- Closes the motor space of a joint drive and carries what sits above it: a brake, an encoder reader and a brake controller.
- Datum: joint axis; z = 0 on the housing's rim, outward positive; angles from straight down toward the front (x).
- Housing: 74 mm bore, 88 mm outside, six M3 threads on an 81 mm circle from 0°.
- Below: a rotor 63 mm across, whose code ring ends at z = -0.7. A nut 15 mm over its corners turns through the middle.
- Brake: three M2.5 screws on a 34 mm circle at 30°, 150° and 270°; reaction 0.32 N m.
- Reader: M2.5 at x = -26, y = ±8, with a 7.8 mm nose between them that looks at the code ring.
- Controller: M3 at x = 27, y = ±16; it lies flat over x 21 to 41, y ±24.
- Standoffs use the threads at 0° and 180°, a cable clamp those at 240° and 300°.
- 6 a year.

The reader and brake must sit true to the shaft, so the lid centres itself. A rim 2 mm deep and 73.97 mm across enters the housing's 74 mm bore. Its inside is 68 mm, which leaves 2.5 mm round the rotor.

The plate is 3 mm thick. That gives six turns of M3 thread, and the brake's reaction is only 0.32 / (3 × 0.017) = 6 N a screw. The 18 mm bore clears the turning nut by 1.5 mm.

The controller covers the housing screws at 60° and 120°, so those two are countersunk. The other four holes are plain, for the standoffs and the cable clamp. An 8 mm hole lets the reader's nose through.

It is turned from 6061 so that rim, bore and seat share an axis, then parted off, faced in soft jaws, and drilled and tapped on the mill.

CAD program (build123d, mm):

```python
"""Motor lid. The housing's rim, z = 0 in the brief, lies at z = 53 here; z runs outward in both."""

import math
from collections import namedtuple
from build123d import *

EDGE = 0.3
LEAD_IN = 0.5
SLIP = 0.03
PITCH = {2: 0.4, 2.5: 0.45, 3: 0.5, 4: 0.7, 5: 0.8}
CLEAR = {2.5: 2.9, 3: 3.4, 4: 4.5, 5: 5.5}
SUNK_HEAD = 2.24
DOWN = (0, 0, -1)
ON_BASE = (Align.CENTER, Align.CENTER, Align.MIN)
DRUM_D = 88
LID_Z = 53
LID_TOP = 56
MOTOR_ROOM = 74
BRAKE_PCD = 34
BRAKE_BOX_X = 31
READER_X = -26
LID_PCD = 81


def polar(r, angle):
    """A point of a joint's face; the angle runs from straight down toward the front."""
    return r * math.sin(math.radians(angle)), -r * math.cos(math.radians(angle))


def circle_of(pcd, count, start=0):
    return [polar(pcd / 2, start + k * 360 / count) for k in range(count)]


def level(points, z):
    return [(x, y, z) for x, y in points]


def outline(rows):
    """The (radius, z) corners of a turned section from rows of (diameter, z) or (diameter, z, chamfer)."""
    corners, points = [Vector(row[0] / 2, row[1]) for row in rows], []
    for k, (row, corner) in enumerate(zip(rows, corners)):
        near = (corners[k - 1], corners[(k + 1) % len(rows)])
        points += [corner + (other - corner).normalized() * row[2] for other in near] if len(row) > 2 else [corner]
    return [(point.X, point.Y) for point in points]


def half_section(rows):
    return Face(Wire.make_polygon([(r, 0, z) for r, z in outline(rows)]))


Holes = namedtuple("Holes", "points along d depth tap thread sink ream flat", defaults=(0, 0, 0, False, False))


def tapped(m, points, along, depth, blind=False):
    return Holes(points, along, round(m - PITCH[m], 2), depth + 3 * PITCH[m] * blind, tap=m, thread=depth)


def cleared(m, points, along, depth, sunk=False):
    return Holes(points, along, CLEAR[m], depth, sink=SUNK_HEAD * m * sunk)


def drill(patterns):
    """Cuts patterns of holes in the part that is being built."""
    for holes in patterns:
        with Locations(*[Plane(point, z_dir=holes.along).location for point in holes.points]):
            if holes.tap:
                Cylinder(holes.tap / 2, holes.thread, align=ON_BASE, mode=Mode.SUBTRACT)
            if holes.depth > holes.thread:
                Cylinder(holes.d / 2, holes.depth, align=ON_BASE, mode=Mode.SUBTRACT)
            if holes.sink:
                Cone(holes.sink / 2, holes.d / 2, (holes.sink - holes.d) / 2, align=ON_BASE, mode=Mode.SUBTRACT)


LID_SCREWS, BRAKE_SCREWS = circle_of(LID_PCD, 6), circle_of(BRAKE_PCD, 3, 30)
POSTS, FRONT_SCREWS, REAR_SCREWS = LID_SCREWS[::3], LID_SCREWS[1:3], LID_SCREWS[4:]
BRAKE_BOX_SCREWS, READER_SCREWS = [(BRAKE_BOX_X - 4, y) for y in (-16, 16)], [(READER_X, y) for y in (-8, 8)]
LID = [(18, LID_Z, EDGE), (MOTOR_ROOM - 6, LID_Z), (MOTOR_ROOM - 6, LID_Z - 2), (MOTOR_ROOM - SLIP, LID_Z - 2, LEAD_IN), (MOTOR_ROOM - SLIP, LID_Z), (DRUM_D - SLIP, LID_Z, EDGE),
       (DRUM_D - SLIP, LID_TOP, LEAD_IN), (18, LID_TOP, EDGE)]
LID_T = LID_TOP - LID_Z
LID_HOLES = [cleared(3, level(FRONT_SCREWS, LID_TOP), DOWN, LID_T, sunk=True), cleared(3, level(POSTS + REAR_SCREWS, LID_TOP), DOWN, LID_T),
             tapped(2.5, level(BRAKE_SCREWS + READER_SCREWS, LID_TOP), DOWN, LID_T), tapped(3, level(BRAKE_BOX_SCREWS, LID_TOP), DOWN, LID_T),
             Holes([(READER_X, 0, LID_TOP)], DOWN, 8, LID_T)]

with BuildPart() as lid:
    revolve(half_section(LID), Axis.Z)
    drill(LID_HOLES)

result = lid.part
```
